- Heights in mm from the lower face of the wheel that this pinion carries.
- Wheel: 1.0 thick. Its hole has 11 internal tooth spaces to suit teeth of module 0.3, 20°, shift +0.8, closed at Ø3.78, with a Ø4.0 countersink on top.
- Driven gear at 9.4 centres: 52 teeth, module 0.3, shift −0.97, tip Ø15.6, from 1.3 to 2.7.
- The pair turns on a fixed-length shaft tail, Ø1.46, which comes down from above to height 0 during assembly. Until then the pair must stand upright in a Ø3 hole with its floor at −0.45.
- A flat ceiling lies at 3.0.
- Job: second step of a servo's reduction, 0.17 N·m at stall, about 3,600 rpm relative to the tail, in grease.
- Yearly need: 3,000.

One row of 11 teeth does two jobs. The upper part drives the next gear. The lower 1 mm is ground down to Ø3.8 and pressed into the wheel's toothed hole, 0.02 mm tight on the tips. The full teeth above, Ø4.28, form the shoulder.

The bore is 1.5 mm, for 0.04 mm of play on the tail, since hardening and pressing close it by about 0.01. The metal under the teeth is then 0.77 mm thick. A 0.2 mm lead at the top helps the tail in.

Below the teeth a Ø2.8 foot, 0.45 mm long, stands in the Ø3 hole and keeps the gear upright until the tail arrives. The teeth end at 2.85, which leaves 0.15 mm of end play under the ceiling without shims.

The part is 16MnCr5: turned, reamed, hobbed, case-hardened, then ground on the stub and both ends.

CAD program (build123d, mm):

```python
"""First pinion."""

import math
from collections import namedtuple
from build123d import *

LEAD_IN, SMALL_LEAD_IN = 0.3, 0.15
DECK_Z = 26
JOURNAL_R = 0.2
END_PLAY = 0.15
FOOT_D = 2.8
FOOT_H = 0.45
TAIL_BORE = 1.5
Gear = namedtuple("Gear", "module teeth shift tip thinning z width")
PRESSURE_ANGLE, TOOTH_CHAMFER = 20, 0.2
FIRST_WHEEL = Gear(0.3, 49, -0.92, 14.75, 0.02, 23, 1)
FIRST_PINION = Gear(0.3, 11, 0.8, 4.28, 0.02, FIRST_WHEEL.z, DECK_Z - END_PLAY - FIRST_WHEEL.z)
Stub = namedtuple("Stub", "d pilot length")
FIRST_STUB = Stub(3.8, 3.1, FIRST_WHEEL.width)
TOP = (Align.CENTER, Align.CENTER, Align.MAX)


def seat(d, depth, lead=LEAD_IN):
    """A flat-bottomed bore with its lead-in, at the current locations."""
    Cylinder(d / 2, depth, align=TOP, mode=Mode.SUBTRACT)
    Cone(d / 2, d / 2 + lead, lead, align=TOP, mode=Mode.SUBTRACT)


def rounds(part, d):
    return part.edges().filter_by(GeomType.CIRCLE).filter_by(lambda e: abs(e.radius - d / 2) < 1e-4).sort_by(Axis.Z)


def root_d(gear):
    return gear.module * (gear.teeth - 2.5 + 2 * gear.shift)


def base_r(gear):
    return gear.module * gear.teeth / 2 * math.cos(math.radians(PRESSURE_ANGLE))


def on_flank(gear, r, side):
    """The point at that radius on one side of the tooth on +x. Under the base circle the flank is radial."""
    alpha, roll = math.radians(PRESSURE_ANGLE), math.acos(min(base_r(gear) / r, 1))
    half = (math.pi / 2 + 2 * gear.shift * math.tan(alpha) - gear.thinning / gear.module) / gear.teeth + math.tan(alpha) - alpha - math.tan(roll) + roll
    return Vector(r * math.cos(half), side * r * math.sin(half))


def gear_outline(gear):
    """Involute teeth, one of them on +x."""
    base, root_r, tip_r = base_r(gear), root_d(gear) / 2, gear.tip / 2
    with BuildSketch() as tooth:
        with BuildLine():
            for side in (-1, 1):
                Spline([on_flank(gear, base + (tip_r - base) * (k / 5) ** 2, side) for k in range(6)])
            ThreePointArc(on_flank(gear, tip_r, -1), (tip_r, 0), on_flank(gear, tip_r, 1))
            Polyline(*[on_flank(gear, r, side) for r, side in ((base, -1), (root_r - gear.module, -1), (root_r - gear.module, 1), (base, 1))])
        make_face()
    with BuildSketch() as sketch:
        Circle(root_r)
        with PolarLocations(0, gear.teeth):
            add(tooth.sketch)
    return sketch.sketch


def pinion_blank(pinion, stub=None):
    """Half section of a pinion's toothed length, from its lower face up, with both ends chamfered: radius, height."""
    r, c = pinion.tip / 2, TOOTH_CHAMFER
    lower_end = [(stub.d / 2 - c, 0), (stub.d / 2, c), (stub.d / 2, stub.length), (r, stub.length)] if stub else [(r - c, 0), (r, c)]
    return [*lower_end, (r, pinion.width - c), (r - c, pinion.width)]


def pinion_teeth(pinion, stub=None):
    with BuildPart() as part:
        with BuildSketch(Plane.XZ):
            Polygon((0, 0), *pinion_blank(pinion, stub), (0, pinion.width), align=None)
        revolve(axis=Axis.Z)
        extrude(gear_outline(pinion._replace(tip=pinion.tip + 0.02)), pinion.width, mode=Mode.INTERSECT)
    return part.part


with BuildPart() as pinion:
    add(pinion_teeth(FIRST_PINION, FIRST_STUB))
    Cylinder(FOOT_D / 2, FOOT_H, align=TOP)
    chamfer(rounds(pinion, FOOT_D)[0], SMALL_LEAD_IN)
    with Locations((0, 0, FIRST_PINION.width)):
        seat(TAIL_BORE, FIRST_PINION.width + FOOT_H, JOURNAL_R)

result = pinion.part
```
